Each end of a hardened gear pin, 2.492 to 2.498 mm in diameter, is held in a nylon boss 10 mm across, and needs a bush to spread its load: up to 335 N sideways when the servo stalls. A gear on the pin runs against the bush's face, and that face must also stop the gear's wheel from creeping off its 5.6 mm seat. The face stands 0.1 mm proud of the boss, whose lead-in takes up the next 0.2 mm. The pin is dropped in by hand, and the gearbox is greased. With two in each servo, 60,000 are needed a year.

Held directly in nylon over 2 mm, the pin would press with 335 / (2.5 × 2) = 67 MPa, enough to creep and let the gear centres drift. A bush 7 mm across and 2 mm long brings this down to 335 / (7 × 1.6) = 30 MPa, counting only the length that the nylon really grips. It leaves 1.5 mm of nylon round it in the boss.

Seven millimetres also suits the face. It reaches well past the 5.6 mm seat, so it holds the wheel on as well as taking the gear's end thrust.

I use brass C360, which runs well against steel in grease. Between pin and bush the pressure is 335 / (2.5 × 1.8) = 74 MPa. The bush is turned from bar, knurled outside to hold in the nylon, and reamed to 2.51 mm, so the pin drops in with little play.

The model, in CadQuery:

```python
"""Pin bush. Knurled outside, to hold in the nylon; the knurl is drawn plain"""

import cadquery as cq

EDGE_BREAK = 0.1
PIN_D = 2.5
bore = PIN_D + 0.01
d = 7
length = 2

result = (
    cq.Workplane("XY")
    .circle(d / 2)
    .circle(bore / 2)
    .extrude(length)
    .edges("%CIRCLE")
    .chamfer(EDGE_BREAK)
)
```
